We need an earth path from a coated metal lock front to a painted steel door, made without any extra work when the lock is pushed into its cut-out. 20,000 a year.

The lock has a round boss, 24.7 mm across at the door, which stands in a cut-out 25 mm wide and 150 mm long; it can sit 0.15 mm off centre. A bare slot crosses the boss 10 mm to one side of its axis, parallel to the cut-out's straight long sides. The slot is 1.3 mm wide and open to the rear, with its floor 12.5 mm behind the door's outer face. At both ends it also opens toward the cut-out's edge. A washer turns 14.6 mm behind the same face, so stay in front of it.

Contact must be made on sheet from 1 to 5 mm thick, through the paint on the cut edge. The air inside the cabinet can be damp.

A thin sheet sets the shape: the contact has to fall within the first millimetre behind the door's face, yet the only seat is 12.5 mm back. A bent wire bridges that distance. I use 1 mm stainless spring wire, 301, which needs no plating that scraping could wear off.

It is a U, 15 mm across its legs. The back lies in the slot. The legs run forward beside the boss and stand about 0.2 mm closer than its sides. That doesn't hold the clip during assembly: the boss is round and narrows toward the cut-out's edge, so the legs slide outward, the U tips by a degree or so and the grip is gone. Put the clip in just before the washer, with the lock face down; the washer then keeps it from dropping out. In the door, the cut-out's edge presses the tips in and wedges the legs against the boss, which loads the contact.

Each tip is bent out by 40 degrees and ends level with the door's face. It reaches 13.1 mm from the axis, 0.6 mm past the cut-out's edge, and still 0.45 mm with the lock off centre. As the lock goes in, the wire's round side rides over the door's edge first; the sharp rim of the cut end lies 0.35 mm behind the face, so it scrapes the paint only over that last stretch. Measure the resistance to a door with the thickest paint before the clip is released. All bends have a 2 mm radius on the wire's centre line.

The part in CadQuery (millimetres):

```python
"""Earthing clip."""

from math import cos, radians, sin, tan
import cadquery as cq

CLIP_WIRE, CLIP_X, CLIP_Z, CLIP_SPAN, CLIP_R, CLIP_LEG, CLIP_KINK, CLIP_TIP = 1, 10, -13, 15, 2, 7, 40, 3.5


def clip_points():
    """Corners of the earthing clip's wire; its tips bite the cut-out's edge."""
    kink, reach = CLIP_Z + CLIP_R + CLIP_LEG + CLIP_R * tan(radians(CLIP_KINK / 2)), CLIP_TIP + CLIP_R * tan(radians(CLIP_KINK / 2))
    half = [(CLIP_X + reach * sin(radians(CLIP_KINK)), kink + reach * cos(radians(CLIP_KINK))), (CLIP_X, kink), (CLIP_X, CLIP_Z)]
    return [(x, -CLIP_SPAN / 2, z) for x, z in half] + [(x, CLIP_SPAN / 2, z) for x, z in half[::-1]]


points = [cq.Vector(*p) for p in clip_points()]
path = cq.Wire.makePolygon(points).fillet(CLIP_R)

clip = (
    cq.Workplane(cq.Plane(origin=points[0], normal=points[1] - points[0]))
    .circle(CLIP_WIRE / 2)
    .sweep(path)
)

result = clip
```
